Above each knuckle of a hand exoskeleton a curved track guides the finger. This part carries the track and lets it shift 4 mm either way along the finger. With the knuckle's centre as datum, X toward the fingertip and Z outward, it slides on a tongue 12 mm wide and 3 mm thick, centred at Z 15.7 and ending at X 7. The tongue has a slot for a stop, 1.7 mm wide, from X -4.85 to 4.85 at Y 4.1. The track is an upright plate, 4 mm thick, on the centre plane; its foot rises from X -13.5, Z 18.4 to X -3, Z 20.5 and runs level from there. A moving arch, 7.1 mm wide and centred on the track, sweeps past at 23.2 mm radius. A 0.4 mm cord arrives at X -12.5, Z 18.6, at Y 5.2 on some fingers and -5.2 on others, and leaves at X 7, Y 0, Z 19. A blocked finger can thrust with 42 N. There are four in a device, 160 a year.

One shape for all four fingers is worth having, so I give it cord guides from both sides that meet in a single outlet at the front. Each finger uses the one it needs.

The body is 19.5 mm long and clears the tongue by 0.15 mm all round. Pushed fully forward, it still has 15.5 mm on the tongue; it may cock there under a push at the fingertip, which I'll test. A 1.5 mm spring pin, pressed in from below, runs in the tongue's slot and ends the travel.

The track's foot is glued into a saddle with a 4.1 mm slot, whose floor follows the foot. The saddle's walls taper toward the top, and its crest is rounded to 22.85 mm radius, so the arch passes with 0.35 mm to spare. The cord guides' rear ends reach 23.5 mm radius, but they stand on either side of the arch, 0.5 mm clear of it.

Tough resin prints the 1.2 mm cord bores and thin walls in one piece. The tongue's passage stands upright, so that it drains.

CAD program (CadQuery, mm):

```python
"""Sleeve. Slides on the tongue, and carries the knuckle track in a saddle."""

import math
import cadquery as cq

GLUE_GAP = 0.1
CORD_BORE = 1.2
BELL = 0.8
SLEEVE_EYE, SLEEVE_NOSE_Z = (5.2, 18.6), 19  # the opening cord crosses the knuckle low, through the sleeve
ARCH_IN = 23.2
ARC_T = 4
ARC_FOOT = 20.5
SADDLE_W = 7
TONGUE_Z = 15.7
TONGUE_T = 3
TONGUE_W = 12
SLEEVE_H = 5.4
SLEEVE_X0 = -12.5
SLEEVE_X1 = 7
STOP_PIN_D, STOP_PIN_Y = 1.5, 4.1


def peg(d, a, b):
    return cq.Workplane(cq.Plane(origin=a, normal=b - a)).circle(d / 2).extrude((b - a).Length)


def cord_way(d, a, b, bell):
    """A bore for a cord, with its mouth at a rounded."""
    r, z0, z1 = d / 2, -0.1, (b - a).Length + 0.1
    k = bell * (1 - math.sqrt(0.5))
    way = (
        cq.Workplane("XZ")
        .moveTo(0, z0)
        .lineTo(r + bell, z0)
        .threePointArc((r + k, z0 + k), (r, z0 + bell))
        .lineTo(r, z1)
        .lineTo(0, z1)
        .close()
        .revolve(360, (0, 0), (0, 1))
    )
    return cq.Workplane(obj=way.val().moved(cq.Plane(origin=a, normal=b - a).location))


SLEEVE_FORK = cq.Vector(SLEEVE_X1 - 2.5, 0, SLEEVE_NOSE_Z)
TRACK_SOLE = [(SLEEVE_X0 - 1, TONGUE_Z + SLEEVE_H / 2), (-3, ARC_FOOT), (14, ARC_FOOT)]

top, crest, gap = TONGUE_Z + SLEEVE_H / 2, ARCH_IN - 0.3, (ARC_T + GLUE_GAP) / 2
length = SLEEVE_X1 - SLEEVE_X0

saddle = (
    cq.Workplane("YZ", origin=(SLEEVE_X0, 0, 0))
    .polyline([(-5.8, top - 0.5), (5.8, top - 0.5), (SADDLE_W / 2, crest), (-SADDLE_W / 2, crest)])
    .close()
    .extrude(length)
    .intersect(cq.Workplane("XZ").circle(crest - 0.05).extrude(8, both=True))
)
body = (
    cq.Workplane("YZ", origin=(SLEEVE_X0, 0, TONGUE_Z))
    .rect(16, SLEEVE_H)
    .extrude(length)
    .edges("|X")
    .fillet(2.2)
)
sleeve = saddle.union(body)

eyes = [cq.Vector(SLEEVE_X0, side * SLEEVE_EYE[0], SLEEVE_EYE[1]) for side in (1, -1)]  # one on each side, so that it serves any finger
for eye in eyes:
    sleeve = sleeve.union(peg(2.6, eye, SLEEVE_FORK))
for eye in eyes:
    sleeve = sleeve.cut(cord_way(CORD_BORE, eye, SLEEVE_FORK, 0.4))
nose = cq.Vector(SLEEVE_X1, 0, SLEEVE_NOSE_Z)
sleeve = sleeve.cut(cord_way(CORD_BORE + 0.3, nose, SLEEVE_FORK - cq.Vector(1, 0, 0), BELL))

track = (
    cq.Workplane("XZ")
    .polyline([*TRACK_SOLE, (14, 30), (SLEEVE_X0 - 1, 30)])
    .close()
    .extrude(gap, both=True)
    .edges("|Y")
    .edges(cq.selectors.NearestToPointSelector((-3, 0, ARC_FOOT)))
    .fillet(6)
)
tongue = cq.Workplane("XY", origin=((SLEEVE_X0 + SLEEVE_X1) / 2, 0, TONGUE_Z)).box(
    length + 2, TONGUE_W + 0.3, TONGUE_T + 0.3
)
stop_pin = cq.Workplane("XY", origin=(0, STOP_PIN_Y, 10)).circle(STOP_PIN_D / 2).extrude(top - 0.2 - 10)
sleeve = sleeve.cut(track).cut(tongue).cut(stop_pin)

result = sleeve
```
